An operator moves a wafer stage sideways by turning a lead screw, with a knob at either end. The full travel of 203 mm takes 41 turns. One design must fit both ends, so 300 are needed a year.

- The screw's stub is 6.77 mm thick and stands 28 mm out of its end block. It has two flats at right angles, 0.5 mm deep and 6 mm long, centred 12 mm from the block.
- At one end a lock nut, 13 mm across flats and 4 mm thick, lies outside the block. Its M8 thread ends 5.5 mm from the block.
- The knob must not rub on the block.
- A hand may lean on the knob's end with 150 N. The stub's 6.77 mm core bears 650 MPa and is held at most 8 mm inside the block.
- The station's deck ends 43 mm behind the axis; fingers must pass.
- Clean room, gloved hands.

Forty-one turns call for a knob that fingers can roll. The grip is 38 mm in diameter and 38 mm long, with a diamond knurl, and leaves 24 mm to the deck's edge.

The knob is 59 mm long and stands 1 mm off the block. A hand on its end then acts at most 68 mm from where the core is held: 150 N x 68 mm / 30.5 mm³ = 335 MPa, of the 650 allowed.

A recess of 18 x 6 mm swallows the lock nut, which is 15 mm over its corners, and the end of its thread. The 6.8 mm bore ends 30 mm from the knob's inner end and leaves 3 mm free beyond the stub.

Two M4 set screws, 11 mm from the inner end, meet the flats. Their holes are threaded only out to a radius of 11 mm and are clear beyond. Screws 12 mm long end 2.6 mm below the surface, where no glove catches.

Apart from these two holes it is round, so it is turned, from 303 stainless bar.

The model, in build123d:

```python
"""X knob. Z runs outward along the screw from the knob's inner end, which stands 1 mm off the block."""

from build123d import *

STUB_L = 28
STUB_D = 6.8
KNOB_D = 38
BARREL_D = 35
KNURL_L = 38
X_KNOB_L = 59
KNOB_SET = 11
KNOB_GROOVES, GROOVE_W, GROOVE_DEPTH, KNOB_CHAMFER, KNURL_CHAMFER = (4.5, 9), 1.8, 0.7, 1, 0.5
KNOB_BORE_L = STUB_L + 2
KNOB_RECESS_D = 18
KNOB_RECESS_L = 6
SET_THREAD_R = 11
PITCH = {2: 0.4, 2.5: 0.45, 3: 0.5, 4: 0.7, 5: 0.8, 6: 1, 8: 1.25}
CLEARANCE = {2: 2.2, 2.5: 2.9, 3: 3.4, 4: 4.5, 5: 5.5}
COUNTERBORE = {3: 6, 4: 8, 5: 9.5}
X, Y, Z = Vector(1, 0, 0), Vector(0, 1, 0), Vector(0, 0, 1)
CUT, ORIGIN = Mode.SUBTRACT, [(0, 0, 0)]


def oblong(u0, u1, v0, v1, r=0):
    return [(u0, v0, r), (u1, v0, r), (u1, v1, r), (u0, v1, r)]


def outline(corners):
    """A sketch through corners (u, v) or (u, v, radius)."""
    face = Face(Wire.make_polygon([c[:2] for c in corners]))
    for u, v, *r in corners:
        if r and r[0]:
            face = face.fillet_2d(r[0], [min(face.vertices(), key=lambda p: abs(p.X - u) + abs(p.Y - v))])
    return face


def turned(profile, mode=Mode.ADD):
    """Revolves a sketch of (radius, z) about Z."""
    revolve(Plane.XZ * outline(profile), Axis.Z, mode=mode)


def rods(places, way, d, length, mode=Mode.ADD):
    with Locations(*[Plane(tuple(p), z_dir=way) for p in places]):
        Cylinder(d / 2, length, align=(Align.CENTER, Align.CENTER, Align.MIN), mode=mode)


def drill(places, way, d, depth):
    rods(places, way, d, depth, CUT)


def clear(places, way, size, depth, sink=0):
    """Clearance holes for a screw size, counterbored by sink."""
    drill(places, way, CLEARANCE[size], depth)
    if sink:
        drill(places, way, COUNTERBORE[size], sink)


def tap(places, way, size, depth, through=False):
    """Tapped holes; a blind one is drilled three pitches deeper."""
    drill(places, way, size, depth)
    if not through:
        drill(places, way, size - PITCH[size], depth + 3 * PITCH[size])


def knurled_head(d, start, end):
    r = d / 2
    turned([(0, start), (r - KNURL_CHAMFER, start), (r, start + KNURL_CHAMFER), (r, end - KNOB_CHAMFER), (r - KNOB_CHAMFER, end), (0, end)])
    for groove in KNOB_GROOVES:
        turned(oblong(r - GROOVE_DEPTH, r, end - groove - GROOVE_W, end - groove), CUT)


def set_screw_hole(z, way):
    tap([Z * z], way, 4, SET_THREAD_R, through=True)
    clear([Z * z + way * SET_THREAD_R], way, 4, BARREL_D / 2)


length = X_KNOB_L

with BuildPart() as knob:
    rods(ORIGIN, Z, BARREL_D, length - KNURL_L)
    knurled_head(KNOB_D, length - KNURL_L, length)  # diamond knurl
    drill(ORIGIN, Z, KNOB_RECESS_D, KNOB_RECESS_L)  # room for the lock nut
    drill(ORIGIN, Z, STUB_D, KNOB_BORE_L)
    for way in (X, Y):
        set_screw_hole(KNOB_SET, way)

result = knob.part
```
